Datum: a plane 1 mm inside the opposite jaw's outer face, gripper closed. The rod may not pass it.
- Job: carries a pneumatic piston and guides one gripper jaw over 22.5 mm.
- Jaw seat: 10 mm bore, floor at 118.5 mm, with a D 4.2 mm from the axis over the last 3.5 mm. An M6 screw reaches 8.5 mm into the rod.
- Piston: 49.5 to 60 mm. From its near face it has an M12 x 1 thread 5 mm long, a 12.5 mm bore 4 mm long, and a 16 mm recess 1.5 mm deep. A 10 x 1.5 O-ring seals it to the rod.
- Two 10 mm PTFE bushes, lip seals and wipers run on the rod and are pushed on over its ends. The outermost wiper lip lies at 25 mm closed, 2.5 mm open.
- Load: 580 N from the piston, 15 N m at the jaw. Greased, some coolant.
- 600 a year.

Seals and bushes want a hard, smooth rod that doesn't rust, so I take stainless 420, turned, hardened through to 45 HRC and ground between centres. With the M6 thread inside it, the 10 mm section sees about 190 MPa at the jaw, 12 of them from the piston's pull, which is low for this steel.

At the jaw end the grinding centre sits in the mouth of the M6 thread, a 60° cone 6.6 mm wide and 0.5 mm deep. In the usual 90° chamfer, 0.3 mm deep, a 60° centre would ride on the thread's edge.

The rod uses the full 118.5 mm. Fully open, that leaves 2.5 mm beyond the last wiper lip.

The piston screws up against a 15.5 mm collar, and a ground 12.5 mm pilot centres it, since a thread alone wouldn't. The O-ring groove lies in that pilot. Short cones lead from the rod up to thread and collar.

Both ends taper at 30° for the seals, and the flat runs out in a ramp of the same angle, so nothing cuts a lip on the way over.

The part in CadQuery (millimetres):

```python
"""Piston rod."""

import math
import cadquery as cq

M6_D, M6_PITCH, M6_DRILL, M6_MOUTH = 6, 1, 5, 6.6
M12_D = 12  # M12 x 1
DRILL_POINT = 140
TAP_RUNOUT = 2  # pitches drilled beyond a thread
SEAL_LEAD, SEAL_LEAD_ANGLE = 0.6, 30  # on ends that pass a seal
PLAY = 0.03  # running and locating fits
STROKE = 22.5  # each jaw
LENGTH = 84
JAW_T = 21.5
JAW_GAP = 3.5
JAW_X = LENGTH / 2 + JAW_GAP + JAW_T
SUNK = 1
ROD_SEAT_DEPTH = 7
ROD_D, ROD_FLAT = 10, 4.2
ROD_FREE_X, ROD_FIXED_X = SUNK - JAW_X, JAW_X - JAW_T + ROD_SEAT_DEPTH
ROD_L = ROD_FIXED_X - ROD_FREE_X
ROD_THREAD_L = 14.5
ROD_FLAT_L = 4  # keeps the rod from turning with its screw
CENTRE_D, CENTRE_MOUTH, CENTRE_DEPTH, CENTRE_ANGLE = 2, 4.25, 4, 60  # DIN 332 A2
PISTON_W = 10.5
PISTON_X = -(STROKE + PISTON_W) / 2  # its outer face with the jaws closed
PISTON_AT = PISTON_X - ROD_FREE_X
PISTON_THREAD_L, INNER_GROOVE_D, INNER_GROOVE_W = 5, 10.1, 2  # O-ring 10 x 1.5
PILOT_D = 12.5
COLLAR_D = 15.5
COLLAR_T = 1.5
COLLAR_AT = PISTON_W - COLLAR_T
BLEND_L = 1  # cones that lead from the ground rod up to thread and collar
SEAL_SLOPE = math.tan(math.radians(SEAL_LEAD_ANGLE))
SEAL_LEAD_R = SEAL_LEAD * SEAL_SLOPE


def point_length(d, angle=DRILL_POINT):
    return d / 2 / math.tan(math.radians(angle / 2))


def turned(*corners):
    """A solid of revolution about Z from (radius, z) corners."""
    return cq.Workplane("XZ").polyline(corners).close().revolve(360, (0, 0, 0), (0, 1, 0))


r, flat = (ROD_D - PLAY) / 2, ROD_FLAT - PLAY
start, end = PISTON_AT - BLEND_L, PISTON_AT + PISTON_W
groove_at = PISTON_AT + PISTON_THREAD_L
pilot_r = (PILOT_D - PLAY) / 2

# A ground rod from its free end at Z = 0, with thread, groove, pilot and collar for the piston
rod = turned(
    (0, 0),
    (r - SEAL_LEAD_R, 0),
    (r, SEAL_LEAD),
    (r, start),
    (M12_D / 2, start + (M12_D / 2 - r) / SEAL_SLOPE),
    (M12_D / 2, groove_at),
    (INNER_GROOVE_D / 2, groove_at),
    (INNER_GROOVE_D / 2, groove_at + INNER_GROOVE_W),
    (pilot_r, groove_at + INNER_GROOVE_W),
    (pilot_r, PISTON_AT + COLLAR_AT),
    (COLLAR_D / 2, PISTON_AT + COLLAR_AT),
    (COLLAR_D / 2, end),
    (r + BLEND_L * SEAL_SLOPE, end),
    (r, end + BLEND_L),
    (r, ROD_L - SEAL_LEAD),
    (r - SEAL_LEAD_R, ROD_L),
    (0, ROD_L),
)

# The jaw's end is tapped
pilot_depth = ROD_THREAD_L + TAP_RUNOUT * M6_PITCH
tapped_hole = turned(
    (0, ROD_L),
    (M6_MOUTH / 2, ROD_L),  # the mouth seats the grinding centre
    (M6_D / 2, ROD_L - point_length(M6_MOUTH - M6_D, CENTRE_ANGLE)),
    (M6_D / 2, ROD_L - ROD_THREAD_L),
    (M6_DRILL / 2, ROD_L - ROD_THREAD_L),
    (M6_DRILL / 2, ROD_L - pilot_depth),
    (0, ROD_L - pilot_depth - point_length(M6_DRILL)),
)

# and has a flat on +Y with ramps for the seals to pass
flat_cut = (
    cq.Workplane("YZ", origin=(0, flat, ROD_L))
    .polyline(
        [
            (-SEAL_LEAD_R, 0),
            (0, -SEAL_LEAD),
            (0, -ROD_FLAT_L),
            (r, -ROD_FLAT_L - r / SEAL_SLOPE),
            (r, 0),
        ]
    )
    .close()
    .extrude(r, both=True)
)

centre_hole = turned(
    (0, 0),
    (CENTRE_MOUTH / 2, 0),
    (CENTRE_D / 2, point_length(CENTRE_MOUTH - CENTRE_D, CENTRE_ANGLE)),
    (CENTRE_D / 2, CENTRE_DEPTH),
    (0, CENTRE_DEPTH + point_length(CENTRE_D)),
)

result = rod.cut(tapped_hole).cut(flat_cut).cut(centre_hole)
```
